- Carries a servo's motion down a model glider's boom to its elevator, about 4 mm each way, pushing and pulling.
- Datum: wing leading edge x = 0, forward positive; left y positive; ground z = 0.
- Servo arm: 1.8 mm thick, its 1.1 mm hole upright at (52, 3.5, 42.5).
- Guide tube, 1.3 mm bore, from x = -2 to -618, with its one bend at (-545, 5, 24.5).
- Elevator clamp: a 1.1 mm cross hole at (-668.7, 18, 27.8), pointing along x; a screw bears on the wire.
- Load: 6 N in flight, 16 N with the servo stalled.
- Neutral is set at the clamp. No play at the arm beyond the hole's.
- Damp grass; 5,000 a year.

The holes at both ends call for 1 mm wire. Stainless spring steel resists the damp and can slide through a curved tube without taking a set.

At the servo a Z-bend holds the wire in the arm with no extra part. Its upright leg is 6 mm long, with bends of 2 mm radius. Further back nothing bends tighter than 120 mm: the stress there is 190,000 × 0.5 / 120 = 790 MPa, which spring wire takes elastically.

The last 8 mm or so before the clamp run along x, so the wire enters the cross hole straight, and 8 mm beyond it leave room to set neutral.

The longest free length, ahead of the tube, is 54 mm at neutral and 58 mm with the arm fully forward. There it buckles at π² × 190,000 × 0.049 / 58² = 27 N, 1.7 times the stall load.

The part in FreeCAD (millimetres):

```python
"""Elevator pushrod."""

from math import cos, tan

import FreeCAD as App
import Part
from FreeCAD import Vector

EDGE = 3.1
SEAT_Z, TAIL_T, TAIL_TIP_T = 43.5, 4.4, 3.6  # the tailplane's top; its thickness at root and tip
TAILPLANE = [(0, -586, -702), (211, -617, -698)]
TAIL_TIP_Y = 221
ELEVATOR_X = -667
ARM_Z = 27.5
ARM_R = 11
TAIL_SERVO = (52, 14.5, 15)
WIRE_D, WIRE_BEND, Z_BEND, Z_TAIL, ROD_SPARE = 1, 2, 6, 6, 8
HORN_SUNK = 0.7
HORN_BEHIND = 5.5
HORN_EYE = (4, 12)
ELEVATOR_HORN_Y = 18
ELEVATOR_KNEE = (-545, 5, 24.5)
EASY_BEND, ROD_LEVEL = 120, 16  # a radius that springs through the tube unharmed; so far ahead of its clamp the rod turns into line


def between(rows, at):
    """The row at that place, on straight lines between the given ones."""
    a, b = next(((a, b) for a, b in zip(rows, rows[1:]) if at <= b[0]), rows[-2:])
    return [u + (v - u) * (at - a[0]) / (b[0] - a[0]) for u, v in zip(a, b)]


def bent_path(corners):
    """A wire's centre line through corners (point, bend radius)."""
    edges, start = [], corners[0][0]
    for (before, _), (at, radius), (after, _) in zip(corners, corners[1:], corners[2:]):
        a, b = (at - before).normalize(), (after - at).normalize()
        half = a.getAngle(b) / 2
        reach = radius * tan(half)
        bend_start, bend_end = at - a * reach, at + b * reach
        middle = at + (b - a).normalize() * (radius / cos(half) - radius)
        edges.append(Part.LineSegment(start, bend_start).toShape())
        edges.append(Part.Arc(bend_start, middle, bend_end).toShape())
        start = bend_end
    edges.append(Part.LineSegment(start, corners[-1][0]).toShape())
    return Part.Wire(edges)


def tail_half(y):
    """Half the tailplane's thickness; its top is flat, so that the hinge is straight."""
    return between([(0, TAIL_T), (TAIL_TIP_Y, TAIL_TIP_T)], abs(y))[1] / 2


X, Y, Z = Vector(1, 0, 0), Vector(0, 1, 0), Vector(0, 0, 1)


def tail_horn(hinge, edge_x, half, out):
    """A horn's frame on the wedge of a tail surface; hinge lies on its middle plane."""
    slope = (half - EDGE / 2) / (hinge.x - 3 - edge_x)
    origin = hinge - X * HORN_BEHIND + out * (half - slope * (HORN_BEHIND - 3) - HORN_SUNK)
    x_dir, z_dir = X + out * slope, out - X * slope
    return App.Placement(origin, App.Rotation(x_dir, z_dir.cross(x_dir), z_dir, "ZXY"))


ARM_HOLE = Vector(*TAIL_SERVO) - Y * ARM_R + Z * ARM_Z
HORN = tail_horn(
    Vector(ELEVATOR_X, ELEVATOR_HORN_Y, SEAT_Z - tail_half(ELEVATOR_HORN_Y)),
    between(TAILPLANE, ELEVATOR_HORN_Y)[2],
    tail_half(ELEVATOR_HORN_Y),
    Z * -1,
)
EYE = HORN.multVec(Vector(HORN_EYE[0], 0, HORN_EYE[1]))


def tail_rod_corners():
    """A Z-bend through the servo arm at the origin, down the boom, out through its side and into the clamp."""
    half, knee, eye = Z_BEND / 2, Vector(*ELEVATOR_KNEE) - ARM_HOLE, EYE - ARM_HOLE
    return [
        (Vector(Z_TAIL, 0, half), 0),
        (Z * half, WIRE_BEND),
        (Z * -half, WIRE_BEND),
        (knee, EASY_BEND),
        (eye + X * ROD_LEVEL, EASY_BEND),
        (eye - X * ROD_SPARE, 0),
    ]


corners = tail_rod_corners()
d = WIRE_D

path = bent_path(corners)
profile = Part.Wire([Part.makeCircle(d / 2, corners[0][0], corners[1][0] - corners[0][0])])
rod = path.makePipeShell([profile], True, False)

result = rod
Part.show(result)
```
